Please design the upright that carries the far end of a swinging shaft in an RF match box. The shaft holds thin vanes that tune a coil, and the coil runs close past this upright.

All sizes are from the shaft's axis. The case floor, 2 mm sheet, is 55 mm below. The upright holds a flanged plain bush, 8 mm outside diameter, with a 9 mm body behind its flange. The coil's axis is parallel to the shaft, 39.5 mm to one side and 3 mm higher, and its outside radius is 30.25 mm. At this end the coil stands at about 2 kV to the case (22 A through 91 ohms), and it may reach 150 C.

The shaft turns 60 degrees in 2 s and is light. The worst load is a vane jammed where the coil comes closest, 9.4 mm out: 0.30 N m / 9.4 mm = 32 N sideways. Volume is 300 a year.

The coil decides the shape. Its outside comes within 9.3 mm of the shaft's axis, so a straight post as wide as the 26 mm foot would reach 13 mm and run into it. The upright therefore tapers towards the bush and passes the coil with 1.8 mm to spare.

That close to 2 kV it has to be an insulator, and next to copper at up to 150 C it has to stay stiff. PEI does both. At 300 a year a mould would not pay, so it is milled from plate.

The plate is 10 mm thick and takes the whole 9 mm body of the bush in an 8 mm bore. At least 3.5 mm of material remains round the bore, ample for 32 N.

Two M3 threads, 7.5 mm deep and 16 mm apart, enter the foot from below. The screws come up through the floor, so no metal stands near the coil.

The part in FreeCAD (millimetres):

```python
"""Vane support."""

import math

import FreeCAD as App
import Part
from FreeCAD import Vector

SHEET = 2
PITCH = {2: 0.4, 3: 0.5, 4: 0.7, 8: 1.25, 10: 1, 12: 1}
TUNE_AT = (-53, 57)
BUSH_D = 8
SUPPORT_W = 26
SUPPORT_PITCH = 16
FRAME_T = 10
Y = Vector(0, 1, 0)


def drilled(body, places, d, depth):
    return body.cut([Part.makeCylinder(d / 2, depth, place, Y) for place in places])


def tapped(body, places, d, depth):
    body = drilled(body, places, d, depth)
    return drilled(body, places, d - PITCH[d], depth + 3 * PITCH[d])


def rounded(*corners):
    """An outline from corners (x, y, radius)."""
    points = [Vector(x, y, 0) for x, y, _ in corners]
    turns = []
    for i, (x, y, radius) in enumerate(corners):
        corner = points[i]
        if not radius:
            turns.append((corner,))
            continue
        back = (points[i - 1] - corner).normalize()
        ahead = (points[(i + 1) % len(points)] - corner).normalize()
        half = back.getAngle(ahead) / 2
        length = radius / math.tan(half)
        middle = corner + (back + ahead).normalize() * (radius / math.sin(half) - radius)
        turns.append((corner + back * length, middle, corner + ahead * length))
    edges = []
    for i, turn in enumerate(turns):
        edges.append(Part.LineSegment(turns[i - 1][-1], turn[0]).toShape())
        if len(turn) == 3:
            edges.append(Part.Arc(*turn).toShape())
    return Part.Face(Part.Wire(edges))


floor = SHEET - TUNE_AT[1]
outline = rounded((-SUPPORT_W / 2, floor, 0), (SUPPORT_W / 2, floor, 0), (SUPPORT_W / 2, floor + 14, 10), (6.5, 8, 6),
                  (-6.5, 8, 6), (-SUPPORT_W / 2, floor + 14, 10))
support = outline.extrude(Vector(0, 0, FRAME_T))
support = support.cut(Part.makeCylinder(BUSH_D / 2, FRAME_T))
support = tapped(support, [Vector(s * SUPPORT_PITCH / 2, floor, FRAME_T / 2) for s in (1, -1)], 3, 7.5)

result = support
Part.show(result)
```
